- Closes a pool cleaner's flooded hull and carries its handle, lid and cable.
- Datum: the hull's rim plane, u forward, y left, h up.
- Hull rim: 402 × 326 mm, corners R68, centred at u 2.
- Six Ø9 hull bosses at u −83, 23, 128 and y ±136, 21 below the rim. Their axes lean 6.7° tailward going up.
- A basket, 108 × 232 at this level, passes at u 39. Its 124 × 246 flange rests at h 19.
- A Ø75 outlet duct passes at u −75. Its Ø108 flange lies below the rim, and is highest at its front edge: h −3 at u −18.
- Cable swivel at u −95, y 82: M25 thread, 32 mm hexagon below it.
- Deck pieces, 334 × 290 with R44 corners, centred at u 1, lie from h 19 up. Their screws: (−138, ±94), (−49, ±127), (156, ±66).
- The lid, 247 wide at its hinge, turns on Ø4.4 pins at u −29, h 24.5. A leaf spring 10 wide, screwed down at (143, 25), lifts it.
- The lid's latch, 22 wide, slides along y 0 from u 110. Its Ø5 spring lies from u 126.5 to 148.5.
- A foam float is pressed in under the cover by its neck, 36 × 168, at u −148. Three more stand in the hull's nose, at y 0 and ±78. Their tops lie at h 3 at u 156, where the cover holds them down.
- Loads: 200 N lift at the rear deck screws, 100 N cable pull, 4 kPa of suction in the hull.
- Sun, chlorine. 20,000 a year.

The suction decides the underside. Over roughly 402 × 326 mm, 4 kPa is about 500 N, and the basket's opening takes away the middle of the plate that should carry it. I mould the cover in ASA, for sun and chlorine, with 2.5 mm walls, and frame the opening with ribs 1.8 mm thick. They are 18 mm deep at the sides and rear and 30 mm in front, and a second rib doubles the rear one. The wells of the six hull screws carry this frame.

The opening is 112.5 × 235 mm, which leaves the basket's flange a seat more than 5 mm wide all round. Each well has a floor square to its leaning boss, so the screw heads sit flat.

A hexagonal pocket under the deck keeps the swivel from turning. Ribs run from it, and from the rear deck screws, to the nearest screws and the outer wall. Ten guides reach 6 mm below the rim and centre the cover in the hull.

The part in CadQuery (millimetres):

```python
"""Top cover, built in the brief's u, y and h; the seam is the hull's rim plane.

BASKET_X, PUMP_X, the x of COVER_SCREWS and SEAM_Z belong to the level robot, and count from its middle and from the pool's floor; the z, z0 and z1 of pads, posts, holes, ribs and fences are h. The rim falls 6.7 degrees toward the nose, so what is upright there leans tailward here; on_deck turns x into u.
"""

import cadquery as cq
from math import atan2, cos, degrees, dist, radians, sin, tan

WALL = 2.5
RIB = 1.6
DRAFT = 0.6
BOSS_D = 9
PILOT_D, PILOT_L = 3.3, 14.3  # for tapping screws 4.2 x 16
CLEAR_D = 4.6
PLAY = 0.3
TILT, SEAM_Z = 6.7, 167.7
BODY_L, BODY_W, BODY_R, BODY_U = 402, 326, 68, 2
CROWN = [(0, 0, 0, 0, BODY_R), (7, 0.3, 1, 2.5, BODY_R), (18, 5.5, 14.5, 15, 60), (27.5, 16, 31, 33, 46)]
CROWN_WALL = [(0, 1), (0.3, 1), (0.7, 0.7), (0.85, 0.55)]  # at each row, the shares of the wall that point down and inward
TRAY_H, DECK_H, DECK_SKIRT_H = 19, 29.5, 24.5
DECK_U, DECK_L, DECK_W, DECK_R, DECK_GAP = 1, 334, 290, 44, 0.4
COVER_SCREWS = [(x, y) for x in (-85, 20, 125) for y in (-136, 136)]
COVER_SEAT, GUIDE_H = 21, 6  # under the seam
BEAM_T, BEAM_H, FRONT_BEAM_H, GIRDER_Y = 1.8, 18, 30, 130  # a frame of ribs, carried by the screws' wells, keeps the basket's seat flat under the pump's suction
REAR_BEAM_U, FRONT_BEAM_U, TWIN_U, TWIN_L = -19, 100, -30, 240  # the rear one stops above the duct's flange and so has a twin, past whose ends the air gets out
PUMP_COVER_SCREWS = [(u, s * y) for u, y in ((-138, 94), (-49, 127)) for s in (-1, 1)]
NOSE_SCREWS = [(156, -66), (156, 66)]  # their bosses, and a rib between them, hold the nose floats down
VENT_D = 2.5
VENTS = [(-171, -20), (-171, 20)]
HINGE_U = -29
HINGE_W = 247
HINGE_PIN_D = 4.4
LATCH_U = 110
LATCH_W = 22
SPRING_D = 5
SPRING_FITTED = 22
SPRING_U = 126.5
LEAF_U = 143
LEAF_Y = 25
LEAF_W = 10
LEAF_ROOT = 6
SWIVEL_AT, SWIVEL_THREAD, SWIVEL_AF = (-95, 82), 25, 32
FLOAT_R = 6
FENCE_H = 10
FENCE_BITE = 1.3
TAIL_U = -148
TAIL_NECK = (36, 168)
BASKET_X = 41
BASKET_SIZE = (102, 226)
BASKET_R = 5
PUMP_X = -72
DUCT_D = 70
MIDDLE = [(0, 0)]
DECK = cq.Plane((0, 0, SEAM_Z), (cos(radians(TILT)), 0, -sin(radians(TILT))), (sin(radians(TILT)), 0, cos(radians(TILT))))


def lean(depth, draft=DRAFT):
    """How far a drafted wall comes in over this depth."""
    return abs(depth) * tan(radians(draft))


def deck_z(x, h=0):
    """Height above the floor, at x, of the plane h above the seam."""
    return SEAM_Z - x * tan(radians(TILT)) + h / cos(radians(TILT))


def on_deck(x, h):
    """Place along the deck of the upright at x, h above the seam."""
    return DECK.toLocalCoords(cq.Vector(x, 0, deck_z(x, h))).x


SIDES = (-1, 1)  # right, left
FAR = BODY_L / 2
DECK_SCREWS, LEAF_SCREW = [*PUMP_COVER_SCREWS, *NOSE_SCREWS], (LEAF_U, LEAF_Y)
OUTLET_U, BASKET_U = on_deck(PUMP_X, TRAY_H), on_deck(BASKET_X, TRAY_H)


def at(x, y, angle=0):
    """A place on the deck, turned about its upright."""
    return cq.Location(cq.Vector(x, y, 0), cq.Vector(0, 0, 1), angle)


def lifted(wire, z):
    return wire.moved(cq.Location(cq.Vector(0, 0, z)))


def rounded(size, r=0):
    def outline(grow):
        wire = cq.Workplane().rect(size[0] + 2 * grow, size[1] + 2 * grow).val()
        if r:
            face = cq.Face.makeFromWires(wire)
            wire = face.fillet2D(max(r + grow, 0.2), face.Vertices()).outerWire()
        return wire

    return outline


def hexagon(af):
    return lambda grow: cq.Workplane().polygon(6, (af + 2 * grow) / cos(radians(30))).val()


def lofted(wires):
    """A ruled loft, whose flat faces are true planes."""
    faces = cq.Solid.makeLoft(wires, True).Faces()
    straight = lambda edge: abs(edge.Length() - (edge.endPoint() - edge.startPoint()).Length) < 1e-6
    flat = lambda face: face.geomType() == "BSPLINE" and all(straight(edge) for edge in face.Edges())
    return cq.Solid.makeSolid(cq.Shell.makeShell([cq.Face.makeFromWires(face.outerWire()) if flat(face) else face for face in faces]))


def drafted(outline, z0, z1, draft=DRAFT):
    if not draft:
        return cq.Solid.extrudeLinear(lifted(outline(0), z0), [], cq.Vector(0, 0, z1 - z0))
    return lofted([lifted(outline(grow), z) for z, grow in ((z0, 0), (z1, -lean(z1 - z0, draft)))])


def place(solid, spots=MIDDLE):
    return cq.Workplane().pushPoints(spots).eachpoint(lambda loc: solid.moved(loc))


def pad(outline, z0, z1, spots=MIDDLE, draft=DRAFT):
    return place(drafted(outline, z0, z1, draft), spots)


def post(d, z0, z1, spots=MIDDLE, draft=DRAFT):
    foot, up, height = cq.Vector(0, 0, z0), cq.Vector(0, 0, 1 if z1 > z0 else -1), abs(z1 - z0)
    if draft:
        return place(cq.Solid.makeCone(d / 2, d / 2 - lean(height, draft), height, foot, up), spots)
    return place(cq.Solid.makeCylinder(d / 2, height, foot, up), spots)


def hole(d, z0, z1, spots=MIDDLE):
    return post(d, z0, z1, spots, 0)


def pilot(z0, z1, spots):
    return post(PILOT_D, z0, z1, spots)


def ribs(lines, z0, z1, t=RIB):
    return cq.Workplane().newObject(
        [
            drafted(rounded((dist(a, b), t)), z0, z1).moved(at((a[0] + b[0]) / 2, (a[1] + b[1]) / 2, degrees(atan2(b[1] - a[1], b[0] - a[0]))))
            for a, b in lines
        ]
    )


def fence(body, size, r, z, spots, up=1):
    """A low wall that pinches a soft block of this size, with teeth that bite into it."""
    teeth = [at(s * size[0] / 2, k * size[1] / 4) for s in (-1, 1) for k in (-1, 0, 1)]
    teeth += [at(k * size[0] / 4, s * size[1] / 2, 90) for s in (-1, 1) for k in (-1, 0, 1)]
    return (
        body.union(pad(lambda grow: rounded(size, r)(grow + RIB), z - 2 * up, z + up * FENCE_H, spots))
        .cut(pad(lambda grow: rounded(size, r)(grow - 0.3), z, z + up * (FENCE_H + 1), spots, -DRAFT))
        .union(pad(rounded((2 * FENCE_BITE, RIB)), z - 2 * up, z + up * (FENCE_H - 1), [at(*spot) * tooth for spot in spots for tooth in teeth]))
    )


def plan(inset, sides=0, tail=0, nose=0, r=BODY_R):
    """The body's outline from above, drawn in at its sides, tail and nose, and then inset all round."""
    return rounded((BODY_L - tail - nose, BODY_W - 2 * sides), r)(-inset).moved(at(BODY_U + (tail - nose) / 2, 0))


def crown(inset):
    """The upright band of the top cover, and the crown that rolls over from it to the deck; a room runs on past the seam."""
    rows = [lifted(plan(inward * inset, *row), h - down * inset) for (h, *row), (down, inward) in zip(CROWN, CROWN_WALL)]
    band = [lifted(plan(inset - 0.2), -GUIDE_H - 1), *rows[:2]] if inset else rows[:2]
    return cq.Workplane(obj=lofted(band)).union(cq.Workplane(obj=cq.Solid.makeLoft(rows[1:])))


def deck_outline(more):
    return lambda grow: rounded((DECK_L, DECK_W), DECK_R)(grow + more).moved(at(DECK_U, 0))


def cover_wells(grow):
    """The wells of the cover's screws, which stand upright on the chassis' bosses."""
    wells = []
    for x, y in COVER_SCREWS:
        seat = DECK.toLocalCoords(cq.Vector(x, y, deck_z(x, -COVER_SEAT) + WALL * (1 - grow / 2)))
        well = pad(rounded((17 + 2 * grow, 10 + 2 * grow), 4 + grow), seat.z - 3, TRAY_H + (1 if grow < 2 else -1), [(seat.x - 3.2, y)], -DRAFT)
        level = cq.Plane(seat, (cos(radians(TILT)), 0, sin(radians(TILT))), (-sin(radians(TILT)), 0, cos(radians(TILT))))
        above = cq.Workplane(level).box(100, 100, 100, centered=(True, True, False))
        wells.append(well.intersect(above).val())
    return cq.Workplane().newObject(wells)


def basket_opening():
    return rounded((BASKET_SIZE[0] + 10.5, BASKET_SIZE[1] + 9), BASKET_R + 3)


def make_top_cover():
    under, top = TRAY_H - WALL, CROWN[-1][0] - 1.5
    guide = pad(rounded((22, RIB + 0.2)), top, -GUIDE_H, [(9, 0)]).intersect(
        cq.Workplane("XZ")
        .polyline([(0, 0), (3, 0), (5.4, -GUIDE_H), (11, -GUIDE_H), (18, under), (18, top), (0, top)])
        .close()
        .extrude(RIB, both=True)
    )
    guides = [at(u, s * BODY_W / 2, -s * 90) for u in (-120, -35, 65) for s in (-1, 1)]
    guides += [at(BODY_U + s * BODY_L / 2, y, 90 + s * 90) for y in (-60, 60) for s in (-1, 1)]
    # ribs lead the pull of the handle and of the cable to the crown and the nearest screw
    (rear, rear_y), (front, front_y) = PUMP_COVER_SCREWS[1::2]
    well, well_y = on_deck(COVER_SCREWS[1][0], 0), COVER_SCREWS[1][1]
    braces = [((rear, s * rear_y), end) for s in (-1, 1) for end in ((-FAR, s * rear_y), (rear, s * FAR), (well - 4, s * well_y))]
    braces += [(SWIVEL_AT, end) for end in ((rear, rear_y), (well, well_y), (front, front_y))]
    beam = lambda u, length=DECK_W + 4: ((u, -length / 2), (u, length / 2))
    girders = [((well, s * GIRDER_Y), (on_deck(COVER_SCREWS[-1][0], 0), s * GIRDER_Y)) for s in SIDES]
    tray = (
        pad(deck_outline(DECK_GAP + 2), under, CROWN[-1][0], draft=-1)
        .union(place(guide.val(), guides))  # they set the cover in the chassis' rim
        .union(ribs(braces, top, under - 10, RIB + 0.2))
        .intersect(crown(0.8))
    )
    cover = (
        crown(0)
        .cut(crown(WALL))
        .union(tray)
        .union(cover_wells(2))
        .union(ribs([*girders, beam(REAR_BEAM_U), beam(TWIN_U, TWIN_L)], under + 1, under - BEAM_H, BEAM_T))
        .union(ribs([beam(FRONT_BEAM_U)], under + 1, under - FRONT_BEAM_H, BEAM_T))
        .union(post(BOSS_D, under + 1, TRAY_H - PILOT_L - 2, [*DECK_SCREWS, LEAF_SCREW]))
        .union(pad(hexagon(SWIVEL_AF + 4.4), under + 1, under - 10.5, [SWIVEL_AT]))  # a pocket for the swivel's hexagon, which takes the cable's pull from below
        .cut(pad(hexagon(SWIVEL_AF + 0.4), under, under - 11, [SWIVEL_AT], -DRAFT))
    )
    cover = fence(cover, TAIL_NECK, FLOAT_R, under, [(TAIL_U, 0)], -1)
    cover = (
        cover.union(ribs([[(u, y / 4) for u, y in NOSE_SCREWS]], under + 1, TRAY_H - PILOT_L - 2))
        .cut(pad(deck_outline(DECK_GAP - 0.1), TRAY_H, DECK_H, draft=-1))
        .cut(cover_wells(0))
        .cut(hole(CLEAR_D + 0.6, -COVER_SEAT - 3, 0, [(on_deck(x, -COVER_SEAT + 1.2), y) for x, y in COVER_SCREWS]))
        .cut(pilot(TRAY_H + 1, TRAY_H - PILOT_L, DECK_SCREWS))
        .cut(pilot(TRAY_H + 1, TRAY_H - PILOT_L - 3, [LEAF_SCREW]))  # it runs through, as this screw passes only the thin spring
    )
    # openings for the basket, the duct and the swivel, and vents that let the air out
    r = DUCT_D / 2 + WALL + 0.3
    outlet = (
        cq.Workplane("XZ", origin=(OUTLET_U, 0, 0))
        .polyline([(0, under - 0.5), (r + 1.75, under - 0.5), (r, TRAY_H - WALL / 2), (r, TRAY_H + 1), (0, TRAY_H + 1)])
        .close()
        .revolve(360, (0, 0, 0), (0, 1, 0))
    )
    cover = (
        cover.cut(pad(basket_opening(), under - 1, TRAY_H + 1, [(BASKET_U, 0)], 0))
        .cut(outlet)
        .cut(hole(VENT_D, TRAY_H + 2, DECK_H, VENTS))
        .cut(hole(SWIVEL_THREAD + 0.4, under - 1, TRAY_H + 1, [SWIVEL_AT]))
    )
    # cradles for the lid's pins
    cradles, pin_d = [(HINGE_U + 2, s * (HINGE_W / 2 + 2.4)) for s in (-1, 1)], HINGE_PIN_D + PLAY
    slot = cq.Workplane("XZ").center(HINGE_U, DECK_SKIRT_H + 3).slot2D(6 + pin_d, pin_d, 90).extrude(HINGE_W / 2 + 5, both=True)
    cover = cover.union(pad(rounded((17, 3.8)), TRAY_H - 1, DECK_H - WALL - 0.4, cradles)).cut(slot)
    # guides for the latch and the seat of its spring
    seat, rail = SPRING_U + SPRING_FITTED, LATCH_W / 2 + RIB / 2 + 0.3
    rails = [((LATCH_U + 6, s * rail), (seat + 1, s * rail)) for s in (-1, 1)] + [((seat + 1, -rail - 0.6), (seat + 1, rail + 0.6))]
    cover = cover.union(ribs(rails, TRAY_H - 1, DECK_H - WALL - 0.3, 2 - 0.2)).union(
        ribs([((seat - 4.5, s * (SPRING_D / 2 + 1)), (seat + 1, s * (SPRING_D / 2 + 1))) for s in (-1, 1)], TRAY_H - 1, DECK_SKIRT_H)
    )
    # cheeks that keep the lid's spring straight
    cheeks = [[(LEAF_U + k * LEAF_ROOT, LEAF_Y + s * (LEAF_W / 2 + RIB / 2 + 0.2)) for k in SIDES] for s in SIDES]
    return cover.union(ribs(cheeks, TRAY_H - 1, TRAY_H + 2))


result = make_top_cover()
```
